The gripper of a door-handling robot has two cross tubes, each 380 mm wide, 160 mm high and 80 mm deep with its long edges rounded to 10 mm, and this member joins them and leads the vacuum from one to the other. With the robot's tool axis as the datum, the facing sides of the cross tubes lie 290 mm above and 305 mm below it, each with a 20 mm air hole in its middle, while a mounting plate 170 mm wide and 200 mm high meets the member's back at the axis. Each cross tube with its half of a 60 kg door weighs about 40 kg and may be thrown about at twice gravity, at 0.7 bar of vacuum in a dusty hall, and 400 grippers are built a year.

A closed tube can be structure and air duct at once, which saves a hose and two fittings. I take square tube of 80 × 80 × 5 mm in S235, sawn square to 595 mm. The 80 mm equals the cross tubes' depth, so front and back lie flush and the frame can be welded on a flat table.

Strength doesn't set the size. The lower cross tube pulls with 40 × 2 × 9.81 = 785 N, 285 mm beyond the mounting plate, which makes 224 Nm. On a section modulus of 32,900 mm³ that is 7 MPa. The tube is far stiffer than it needs to be, and I accept the weight of about 7 kg for the flush joints and a 5 mm wall that welds airtight without burning through.

The 70 mm inside is much wider than the 20 mm air holes, so it doesn't throttle the flow. The ends stay plain, but the cross tubes alone don't close them. Their edges are rounded to 10 mm, so under the upright's front and back walls a gap is left, which widens from 1.3 mm at the inside to 10 mm at the outside. The weld must fill this groove from its root, along the whole of both walls; the two side walls stand on flat steel and take a plain fillet weld.

The model, in CadQuery:

```python
"""Upright. Y points up and Z toward the door; the origin lies on the tool axis, in the middle of the tube's depth."""

import cadquery as cq

tube_side, tube_wall, upright_from, upright_to = 80, 5, -305, 290


def make_upright():
    length = upright_to - upright_from
    bore_side = tube_side - 2 * tube_wall
    tube = (
        cq.Workplane("XZ", origin=(0, upright_to, 0))
        .rect(tube_side, tube_side)
        .extrude(length)
        .edges("|Y")
        .fillet(2 * tube_wall)
    )
    bore = (
        cq.Workplane("XZ", origin=(0, upright_to, 0))
        .rect(bore_side, bore_side)
        .extrude(length)
        .edges("|Y")
        .fillet(tube_wall)
    )
    return tube.cut(bore)


result = make_upright()
```
